A gripper needs a place for its type and serial data on the front, on either side of the middle. The front face is anodised aluminium; measured from the gripper's middle and from its jaw-side end, a bevel takes the first 1.6 mm of height. Screw recesses 5.3 mm across are centred 2.7 mm up, at the middle and 28.4 mm out, and a bolt recess 6.75 mm wide is centred 23.2 mm out and starts 9.4 mm up. None of these may be covered. The face gets oily fingers, wiping and up to 60 °C. Two go on each gripper, so 4,000 a year, supplied blank.

White polyester (PET) film, 0.1 mm thick and self-adhesive, stands oil and wiping and takes print later. It adds almost nothing to the gripper's width. A steel-rule die cuts the outline, which is cheap for a plain shape.

At 18.1 x 6.8 mm it lies flat above the bevel, from 2.1 to 8.9 mm up, and runs from 3.15 to 21.25 mm out from the middle. So it ends beside the middle screw's recess and below the bolt's. A label of 19.1 x 7.8 mm about the same middle would only just fit, with about 0.03 mm to spare at the middle recess and none at the bevel. Neither the die nor a careful hand is that exact, so many labels would cover the recess's edge or hang over the bevel. The smaller size leaves 0.6 mm at the recess and 0.5 mm at the bevel, and it still has to be placed with care.

The corners have a 1.6 mm radius, since square corners lift first when the face is wiped.

The part in build123d (millimetres):

```python
"""Label. The origin is the middle of its glued side, 12.2 mm out from the gripper's middle and 5.5 mm up from the jaw-side end; y points up, z out of the front face."""

from build123d import *

LABEL_L = 18.1  # leaves 0.6 at the middle screw's recess
LABEL_W = 6.8  # leaves 0.5 at the bevel
LABEL_R = 1.6
LABEL_T = 0.1

with BuildPart() as label:
    with BuildSketch():
        RectangleRounded(LABEL_L, LABEL_W, LABEL_R)
    extrude(amount=LABEL_T)

result = label.part
```
